A toy robot's right thigh is a hollow shell in two halves; this is the half toward the body. Distances inward count from the seam, others from the hip axis.

- The body's side wall lies 14.3 to 17.3 inward, with a 14.4 mm bore on the hip axis.
- Behind it a crank must turn with the thigh. Its cup seats at 17.55 and is 3.5 deep, 13.9 round and 10.7 across two flats, with a 2.6 screw hole 4.7 behind the axis.
- A fixed 4.0 axle runs along the hip axis. A wire's plug passes 3.4 to 6.8 ahead of the axis, 4.6 high.
- A second fixed 4.0 axle, 10.4 ahead and 8.8 below, must stop the leg at 12 degrees each way, with 11 N.
- The knee is 43 below. The shin's tongue reaches 12.5 inward and has a 7.9 bore.
- The outer half has 4.5 mm spigots, 1.0 long, with screw pilots, at the knee and at 6.5 behind, 9.5 below.
- 100,000 a year.

This half is a cover, a bearing and a stop in one, which suits a moulded ABS shell with 1.8 mm walls.

Above 15.5 mm below the hip its inner side is flat, 13.6 mm from the seam, so it passes the body with a gap of 0.7 mm. A ring 0.45 mm high round the hip takes any rubbing. From it a 14.0 mm journal goes through the body's bore. The journal ends in two flats, 10.6 mm apart, that turn the crank, with a pilot for its screw.

One opening, 9.8 x 4.6 mm, passes both the axle and the plug. A second slot, 5 mm wide and 9.7 mm long, surrounds the other axle; its ends meet the axle at 12 degrees.

At the knee, a boss of about 7.7 mm turns in the tongue's bore. Both screws go in from this side, in 5 mm wells, so the outer side shows no heads.

CAD program (CadQuery, mm):

```python
"""Right thigh inner. The seam is the plane z = 0, and z runs inward; x runs to the back and y up, with the hip axis at x = 0, y = 127."""

import math
import cadquery as cq

WALL = 1.8
DRAFT, PIN_DRAFT, LEAST_DRAFT, SEAM_DRAFT = 1.5, 0.7, 0.55, 2.5
PLAY = 0.25
PILOT_D, PILOT_DEPTH, CLEAR_D, POST_D = 1.85, 14, 2.6, 4.6
WELL_D, WELL_BOSS_D, WELL_FLOOR, SPIGOT = 5.0, 7.4, 1.6, 1.0
LEG_X, HIP_Z, KNEE_Z = 37, 127, 84
HIP_SWING = 12
LINE = 1  # the width of the two lines that are sunk in the knee's disc
TONGUE_W = 12.5
LINK_TOP = (-10.4, 118.2)
PIN_D = 4
JOURNAL_D, JOURNAL_FLATS, JOURNAL_KEY, JOURNAL_SCREW = 14, 10.6, 3.5, (4.7, 0)
PLUG_WAY = (-6.8, -3.4, -2.3, 2.3)  # the motor's lead passes the hip with its JST SH plug on
HIP_WALL_X = 19.7
HIP_CRANK_D = 17.4
THIGH_ROWS = [(86.5, -26.3, 15, 20.4, -3, 0.35, 0.4), (89.3, -27.8, 16.2, 21.8, -3, 0.35, 0.4), (100, -27, 16.6, 21.8, -3, 0.35, 0.4), (112, -22.8, 16.2, 21.5, -2, 0.35, 0.4),
              (122, -18.3, 14.6, 20.5, -1, 0.35, 0.4), (128, -15, 13, 19.5, 0, 0.35, 0.4), (133, -11.5, 10.7, 18.5, 0, 0.35, 0.4), (136.5, -7.7, 7.3, 17, 0, 0.35, 0.4), (138.7, -3, 3, 15, 0, 0.35, 0.4)]
HIP_FLAT_W, HIP_STEP_Z = 13.6, 111.5
KNEE_R, KNEE_W = 10, 23.6
THIGH_SCREW = (6.5, 117.5)


def tan(degrees):
    return math.tan(math.radians(degrees))


def rect(u0, u1, v0, v1, radius=0):
    return [(u0, v0, radius), (u1, v0, radius), (u1, v1, radius), (u0, v1, radius)]


def around(centre, across, high, radius=0):
    return rect(centre[0] - across / 2, centre[0] + across / 2, centre[1] - high / 2, centre[1] + high / 2, radius)


def placed(outline, degrees=0, at=(0, 0)):
    c, s = math.cos(math.radians(degrees)), math.sin(math.radians(degrees))
    return [(at[0] + c * p[0] - s * p[1], at[1] + s * p[0] + c * p[1], *p[2:]) for p in outline]


def contour(outline, w=0.0, inset=0.0):
    """The outline as a wire at height w, moved inward by inset."""
    if sum(a[0] * b[1] - b[0] * a[1] for a, b in zip(outline, outline[1:] + outline[:1])) < 0:
        outline = outline[::-1]
    count, given = len(outline), [cq.Vector(p[0], p[1], w) for p in outline]
    marks = [p[2] if len(p) > 2 else 0 for p in outline]
    ways = [(given[(k + 1) % count] - given[k]).normalized() for k in range(count)]
    points = [p + cq.Vector(0, 0, 1).cross(ways[k - 1] + ways[k]) * (inset / (1 + ways[k - 1].dot(ways[k]))) for k, p in enumerate(given)]
    turns = [math.atan2(ways[k - 1].cross(ways[k]).z, ways[k - 1].dot(ways[k])) for k in range(count)]
    legs = [max(r - math.copysign(1, t) * inset, 0.2) * math.tan(abs(t) / 2) if r > 0 else 0 for r, t in zip(marks, turns)]
    fits = [min(1, ((points[(k + 1) % count] - points[k]).Length - 0.05) / (legs[k] + legs[(k + 1) % count] or 1e-9)) for k in range(count)]
    legs = [leg * min(fits[k - 1], fits[k]) for k, leg in enumerate(legs)]
    edges = []
    for k in [*range(1, count), 0]:
        end = points[k] - ways[k - 1] * legs[k]
        edges.append(cq.Edge.makeLine(points[k - 1] + ways[k - 1] * legs[k - 1], end))
        if legs[k]:
            edges.append(cq.Edge.makeTangentArc(end, ways[k - 1], points[k] + ways[k] * legs[k]))
    return cq.Wire.assembleEdges(edges)


def pad(outline, *levels):
    """A solid through levels (w, inset) of one outline."""
    return cq.Solid.makeLoft([contour(outline, w, inset) for w, inset in levels], True)


def slab(outline, w0, w1, draft=DRAFT):
    """A prism that has its outline at w0 and narrows toward w1; a negative draft widens it."""
    return pad(outline, (w0, 0), (w1, abs(w1 - w0) * tan(draft)))


def peg(at, d, w0, w1, draft=PIN_DRAFT):
    """A round pin or hole, d across at w0, that narrows toward w1; a negative draft widens it."""
    high = abs(w1 - w0)
    cone = cq.Solid.makeCone(d / 2, d / 2 - high * tan(draft), high, cq.Vector(0, 0, w0), cq.Vector(0, 0, w1 - w0))
    return cone.moved(cq.Location((at[0], at[1], 0), (0, 0, 1), 53))


def turned(profile, at=(0, 0)):
    """A profile of (radius, w) turned about the w axis through at."""
    solid = cq.Solid.revolve(contour(profile), [], 360, cq.Vector(0, 0, 0), cq.Vector(0, 1, 0))
    return solid.moved(cq.Location((at[0], at[1], 0), (0, 0, 1), 53) * cq.Location((0, 0, 0), (1, 0, 0), 90))


def span(rows, v):
    """The index of the row that v follows."""
    return min(max(sum(r[0] <= v for r in rows) - 1, 0), len(rows) - 2)


def flowing(rows):
    """The row at any v, on curves that pass through the given rows and never overshoot them."""
    rates = [[(q - p) / (b[0] - a[0]) for p, q in zip(a, b)] for a, b in zip(rows, rows[1:])]
    slopes = [rates[0], *([2 * p * q / (p + q) if p * q > 0 else 0 for p, q in zip(a, b)] for a, b in zip(rates, rates[1:])), rates[-1]]

    def row(v):
        k = span(rows, v)
        h = rows[k + 1][0] - rows[k][0]
        t = min(max((v - rows[k][0]) / h, 0), 1)
        return [(1 + 2 * t) * (1 - t) ** 2 * a + t * (1 - t) ** 2 * h * p + t * t * (3 - 2 * t) * b + t * t * (t - 1) * h * q for a, b, p, q in zip(rows[k], rows[k + 1], slopes[k], slopes[k + 1])]
    return row


def straight(rows):
    """The row at any v, on straight lines between the given rows."""
    def row(v):
        k = span(rows, v)
        t = min(max((v - rows[k][0]) / (rows[k + 1][0] - rows[k][0]), 0), 1)
        return [a + (b - a) * t for a, b in zip(rows[k], rows[k + 1])]
    return row


def inward(row, v, wall):
    """The row at v of the surface that lies wall inside the given one."""
    near = [(row(v + wall * math.sin(k * math.pi / 40)), wall * math.cos(k * math.pi / 40)) for k in range(-20, 21)]
    return v, max(r[1] + d for r, d in near), min(r[2] - d for r, d in near), min(r[3] - d for r, d in near), *row(v)[4:]


ROUND_QUARTER = [(1, 0), (1, 0.15), (0.932, 0.449), (0.645, 0.808), (0.23, 1.004)]
SQUARE_QUARTER = [(1, 0), (1, 0.3), (1, 0.8), (0.88, 1), (0.35, 1)]


def arch(row, tilt):
    """The control points of a half section, from seam to seam; it leans in from the seam, and tilts so that the ends have draft."""
    v, u0, u1, high, crest, *fulls = row
    crest, sides = min(max(crest, u0 + 0.3 * (u1 - u0)), u1 - 0.3 * (u1 - u0)), []
    for end, full in zip((u0, u1), fulls):
        quarter = [(a + (c - a) * full, b + (d - b) * full) for (a, b), (c, d) in zip(ROUND_QUARTER, SQUARE_QUARTER)]
        lean = min(tan(SEAM_DRAFT) * high / abs(end - crest), 0.4)
        sides.append([cq.Vector(crest + (end - crest) * a * (1 - lean * b), v + tilt * high * b, high * b) for a, b in quarter])
    return sides[0] + sides[1][::-1]


def section(p):
    """The uniform cubic B-spline of ten control points, drawn through its knots and closed by a keel below the seam."""
    knots = [p[0], p[1] * (1 / 4) + p[2] * (7 / 12) + p[3] * (1 / 6),
             *((p[k] + p[k + 1] * 4 + p[k + 2]) * (1 / 6) for k in range(2, 6)),
             p[6] * (1 / 6) + p[7] * (7 / 12) + p[8] * (1 / 4), p[9]]
    tangents = [(p[1] - p[0]) * 3, (p[9] - p[8]) * 3]
    curve = cq.Edge.makeSpline(knots, tangents=tangents, parameters=[float(k) for k in range(8)], scale=False)
    middle, crown = (p[0] + p[9]) * 0.5, (p[4] + p[5]) * 0.5
    keel = middle + (middle - crown) * 0.5
    return cq.Wire.assembleEdges([curve, cq.Edge.makeLine(p[9], keel), cq.Edge.makeLine(keel, p[0])])


def body(rows, wall=0.0, past=None):
    """Half a sculpted link, standing on the seam plane. With wall: the room inside it, which runs out of the low end by past."""
    row = flowing(rows)
    start, end = rows[0][0] + (wall if past is None else -past), rows[-1][0] - wall
    fine = [inward(row, start + (end - start) * k / 120, wall) for k in range(121)]
    run = [0]
    for a, b in zip(fine, fine[1:]):
        run.append(run[-1] + math.hypot(b[0] - a[0], max(abs(q - p) for p, q in zip(a[1:4], b[1:4]))))
    count, along = 16, straight([(s, r[0]) for s, r in zip(run, fine)])
    levels = [along(run[-1] * k / count)[1] for k in range(count + 1)]
    tilts = straight([(rows[0][0], tan(DRAFT)), (rows[-1][0], -tan(DRAFT))])
    sections = [section(arch(inward(row, v, wall), tilts(v)[1])) for v in levels]
    # The largest face is the sculpted skin; flat faces close it at the ends and the seam.
    skin = max(cq.Solid.makeLoft(sections).Faces(), key=lambda f: f.Area())
    seams = [e for e in skin.Edges() if e.positionAt(0.5).z < 0.001]
    low, high = sorted((e for e in skin.Edges() if e.positionAt(0.5).z > 0.001), key=lambda e: e.positionAt(0.5).y)
    chords = [cq.Edge.makeLine(e.startPoint(), e.endPoint()) for e in (low, high)]
    flats = [cq.Face.makeFromWires(cq.Wire.assembleEdges(edges)) for edges in ([low, chords[0]], [high, chords[1]], [*seams, *chords])]
    return cq.Solid.makeSolid(cq.Shell.makeShell([skin, *flats]))


def post(at, w0=-0.5, d=POST_D):
    """A boss from w0 up into the shell's wall."""
    return peg(at, d, w0, 34, -PIN_DRAFT)


def pilot(at, w0, w1, d=PILOT_D):
    """The hole that a tapping screw cuts its thread in."""
    return peg(at, d, w0, w0 + math.copysign(min(abs(w1 - w0), PILOT_DEPTH), w1 - w0), LEAST_DRAFT)


def well(at, w0=0.0):
    """What is cut from the half that a screw goes in by: a socket for the other half's spigot, the hole, and the head's well."""
    socket, step, seat = POST_D / 2 + 0.1, w0 + SPIGOT, w0 + SPIGOT + WELL_FLOOR
    return turned([(0, w0 - 0.5), (socket, w0 - 0.5), (socket - 0.02, step), (CLEAR_D / 2, step), (CLEAR_D / 2, seat), (WELL_D / 2, seat), (WELL_D / 2 + 34 * tan(PIN_DRAFT), seat + 34), (0, seat + 34)], at)


def hip_scoop(wall=0.0):
    """The flat on the thigh's inner side, where the pelvis lies."""
    return pad(rect(-50, 40, HIP_STEP_Z - 0.6 * wall, 160), (HIP_FLAT_W - wall, 0), (HIP_FLAT_W + 10 - wall, -6))


def knee_disc(wall=0.0):
    foot, top = TONGUE_W + PLAY - wall, KNEE_W
    return turned([(0, foot), (KNEE_R + 0.2 - wall, foot), (KNEE_R - wall, top - 2.6 - 0.4 * wall), (7.3 - 0.4 * wall, top - wall, 0.8), (0, top - wall)], (0, KNEE_Z))


def thigh_skin():
    knee, top = (0, KNEE_Z), KNEE_W
    skin = cq.Workplane(obj=body(THIGH_ROWS)).cut(hip_scoop()).union(knee_disc())
    for side in (1, -1):
        line = slab(around((side * 8.2, KNEE_Z), 5, LINE), top - 4, top + 1, -DRAFT)
        skin = skin.cut(cq.Workplane(obj=line).cut(knee_disc(0.5)))
    return skin.union(turned([(0, top - 1), (5.4, top - 1), (5, top + 1.2, 0.3), (0, top + 1.2)], knee))


def journal_key(at, w0, w1):
    """The end of the hip journal, with two flats; it narrows toward w1."""
    flats = slab(placed(rect(-JOURNAL_D, JOURNAL_D, -JOURNAL_FLATS / 2, JOURNAL_FLATS / 2), at=at), w0, w1, LEAST_DRAFT)
    return cq.Workplane(obj=peg(at, JOURNAL_D - 0.2, w0, w1, LEAST_DRAFT)).intersect(flats)


def thigh_half():
    knee, hip = (0, KNEE_Z), (0, HIP_Z)
    key_w = LEG_X - HIP_WALL_X + PLAY
    end_w = key_w + JOURNAL_KEY
    room = (
        cq.Workplane(obj=body(THIGH_ROWS, WALL, past=1))
        .cut(hip_scoop(WALL))
        .cut(post(knee, TONGUE_W + PLAY, 2 * KNEE_R + 0.5))
        .union(knee_disc(WALL + 0.2))
        .cut(post(knee, d=WELL_BOSS_D))
        .cut(post(THIGH_SCREW, d=WELL_BOSS_D))
    )
    half = (
        thigh_skin()
        .union(peg(knee, WELL_BOSS_D + 0.01, 0, KNEE_W - 2, -PIN_DRAFT))
        .cut(room)
        .cut(well(knee))
        .cut(well(THIGH_SCREW))
        .union(peg(hip, HIP_CRANK_D, HIP_FLAT_W - 1, HIP_FLAT_W + 0.45))
        .union(peg(hip, JOURNAL_D, HIP_FLAT_W, key_w, LEAST_DRAFT))
        .union(journal_key(hip, key_w, end_w))
        .cut(pilot((JOURNAL_SCREW[0], HIP_Z), end_w + 0.1, HIP_FLAT_W - 0.6))
        .cut(slab(placed(rect(-JOURNAL_D / 2 - 0.5, PIN_D / 2 + 0.3, *PLUG_WAY[2:], 1.6), at=hip), HIP_FLAT_W - 3, end_w + 0.5, -PIN_DRAFT))  # for the axle and the motor's lead
    )
    # The second axle runs in this slot, whose ends stop the leg.
    reach, middle, wide = math.dist(LINK_TOP, hip), math.degrees(math.atan2(LINK_TOP[1] - HIP_Z, LINK_TOP[0])), PIN_D + 1
    sweep = math.radians(HIP_SWING) - (wide - PIN_D) / 2 / reach
    slot = placed(around((reach * math.cos(sweep), 0), wide, 2 * reach * math.sin(sweep) + wide, wide / 2), middle, hip)
    return half.cut(slab(slot, HIP_FLAT_W - 3, HIP_FLAT_W + 1, -PIN_DRAFT))


result = thigh_half()
```
